The outermost layer of a laboratory keypad: the surface that users press, read and wipe.
- It is bonded into a recess in a flat face. In mm, with x from the centre line and y up the face, the recess has corners (±97.5, −5.5, R7) and (±87, −76.5, R16), and its front edge is bowed to y = −88. Its walls are upright while the face slopes at 26.5°, so at the film's level the upper edge lies 0.7 mm further up the face.
- The layers below leave 0.125 mm of depth for it.
- Seven snap domes, 10 mm in diameter, lie beneath it. Each needs 3.4 N and moves 0.4 mm; the complete key must work at 2 to 5 N.
- Two displays and seven lamps must be visible through it.
- It meets wet gloves, spilt samples and 70% ethanol, none of which may get through. Legends must not wear off.
- Build rate: 1,500 a year.

Spills and ethanol decide the main point: the film has no opening at all. Keys work by bending it, and the displays are read through it.

Clear PET resists ethanol and lets the legends be printed on its back, where fingers and wipes cannot reach them. At 0.125 mm it fits the depth available. It is also thin enough to bend 0.4 mm over a 10 mm dome with little added force, estimated at 0.3 N on top of the dome's 3.4 N; the key's feel is to be tested.

The outline follows the recess with a gap of at least 0.3 mm, so the film can be laid in without its edge riding up on the recess wall. Along the upper edge, where the upright wall runs away from the film, the gap is about 1 mm. With no fine detail inside, the blank suits a steel-rule die.

The part in build123d (millimetres):

```python
"""Overlay. One unbroken clear film, printed on its back; the print is left off."""

from build123d import *

KEYPAD_PLAN = ([(97.5, -5.5, 7), (87, -76.5, 16)], -88)
FILM_T = 0.125
KEYPAD_GAP = 0.3


def mirrored(half):
    return [(-x, *rest) for x, *rest in half[::-1]] + half


def outline(plan, inset=0):
    """A symmetric outline with tapering sides, a bowed front and round corners."""
    corners, front = mirrored(plan[0]), plan[1]
    with BuildSketch(mode=Mode.PRIVATE) as sketch:
        with BuildLine():
            Polyline([c[:2] for c in corners])
            ThreePointArc(corners[-1][:2], (0, front), corners[0][:2])
        make_face()
        for x, y, r in corners:
            if r:
                fillet(sketch.vertices().sort_by_distance((x, y))[0], r)
        if inset:
            offset(amount=-inset, kind=Kind.INTERSECTION, mode=Mode.REPLACE)
    face = sketch.face()
    return face if face.normal_at().Z > 0 else -face


with BuildPart() as part:
    extrude(outline(KEYPAD_PLAN, KEYPAD_GAP), FILM_T)

result = part.part
```
